Between the two windings of each transformer coil lies an earthed copper screen. Design the insulation between that screen and the 600 V winding outside it, which must withstand a 10 kV impulse.

The screen is a rectangular ring, 207 mm deep, 136 wide and 212 high, with corners of 27.5 radius. Its earth tail adds 0.5 at the front. The tail leaves downward, past your part's lower edge. The outer winding is also 212 high and is wound straight onto your part, save at the middle of the front: there its copper lead, 9 wide and 2 thick, lies on your part under a 1 mm pad, and leaves past the upper edge. The coil's tube is 228 high and sets the height available.

Neighbouring coils are close: only 2 mm is free between each coil and the partition beside it, and whatever you add in thickness comes out of that. About 35 W from the inner winding has to pass outward through this layer. Resin surrounds the finished coil, whose hottest point is estimated at 128 °C. Three a unit, 900 a year.

The layer has to hold 10 kV, yet pass heat and take little width. Aramid paper wound over the screen gives a ring with no open seam, and it stands the coil's heat.

It is 1.5 thick, so the impulse puts 10/1.5 = 6.7 kV/mm across it. The 35 W passes through about 0.137 m², and at 0.14 W/mK costs 35/0.137 x 0.0015/0.14 = 2.7 K. More paper would cost more heat and use up the 2 mm beside the coil.

The height is 228, the full tube, so it stands 8 beyond both screen and winding at each end. A discharge round most of the edge would have to travel 8 + 1.5 + 8 = 17.5 mm. At the middle of the front it is only 1.5 + 8 = 9.5 mm, because the winding's lead crosses the upper edge and the screen's tail the lower one. In air that is scant for 10 kV, and the potting resin can't be relied on there: 8 of the 9.5 mm lie inside the coil, and the resin's sand keeps it out. So the winder must fill the gap above the screen and the one below the outer winding with epoxy paste that stands the coil's heat, right across the front and without a void; the impulse then puts 10/9.5 = 1.1 kV/mm along that path, far less than across the paper.

The bore is 207.5 x 136: the screen's own size, with 0.5 more in depth for the earth tail. The corners follow the screen's radius, so the paper lies tight.

The part in build123d (millimetres):

```python
"""Outer barrier."""

from build123d import *

LEG_W = 85
STACK = 150
WINDOW_H = 240
PAD_T = 6
TUBE_H = WINDOW_H - 2 * PAD_T
WEDGE_T = 2
FORMER_T, FORMER_R = 2, 4
SECONDARY_T = 19.5
BARRIER_T = 1.5
SHIELD_T = 0.5
BAR_T = 3
TAIL_T = 0.5
SECONDARY_AT = WEDGE_T + FORMER_T
INNER_BARRIER_AT = SECONDARY_AT + SECONDARY_T
SHIELD_AT = INNER_BARRIER_AT + BARRIER_T
OUTER_BARRIER_AT = SHIELD_AT + SHIELD_T
SHIELD_BULGE = 2 * BAR_T


def coil_outline(out, bulge):
    """A turn at the distance out from the leg, which stands off by bulge over the leads at the front."""
    with BuildSketch() as outline:
        with Locations((bulge / 2, 0)):
            RectangleRounded(STACK + 2 * out + bulge, LEG_W + 2 * out, FORMER_R + out - WEDGE_T)
    return outline.sketch


start = OUTER_BARRIER_AT
build = BARRIER_T
bulge = SHIELD_BULGE + TAIL_T
height = TUBE_H

with BuildPart() as layer:
    with BuildSketch():
        add(coil_outline(start + build, bulge))
        add(coil_outline(start, bulge), mode=Mode.SUBTRACT)
    extrude(amount=height / 2, both=True)

result = layer.part
```
